Fifteen thread levers rock side by side on one shaft in an embroidery machine. The last one needs its distance from the housing wall.

- Shaft: 7.96 mm, fixed, through the wall.
- Gap between the wall's inner face and the lever's side: 3.25 mm, with the lever in its nominal place.
- Lever hub: steel, 20 mm across, reamed in its bore, rocking about 50 degrees up to 1,000 times a minute when in use.
- The lever must stay free, with about 0.1 mm of end play here.
- Side load: a few newtons. No regular oiling at this place, and oil must not reach the thread.
- 150 a year.

The lever's side rubs on this ring without regular oil, so I turn it from acetal, which runs dry against steel and spares the wall.

It is 3.15 mm long, which leaves the 0.1 mm of play that was asked. The 8.2 mm bore slips over the 7.96 mm shaft, so the ring can turn with the lever or stand still. Either way nothing binds.

The outside is 12 mm. That gives a wall of 1.9 mm, enough for a load of a few newtons, and keeps the rubbing face well inside the 20 mm hub. A small rubbing radius also means little drag on the lever.

A plain ring parted off a bar needs no tooling.

CAD program (FreeCAD, mm):

```python
"""Right end spacer."""

import FreeCAD as App
import Part
from FreeCAD import Vector

NEEDLES, NEEDLE_PITCH = 15, 15
CASE_X = (-20, 230)
CASE_WALL = 8
LEVER_T = 2.5
LEVER_OFFSET = 7.5
NEEDLE_X = [k * NEEDLE_PITCH for k in range(NEEDLES)]


def spacer(length):
    body = Part.makeCylinder(12 / 2, length)
    return body.cut(Part.makeCylinder(8.2 / 2, length))


result = spacer(CASE_X[1] - CASE_WALL - NEEDLE_X[-1] - LEVER_OFFSET - LEVER_T / 2 - 0.1)
Part.show(result)
```
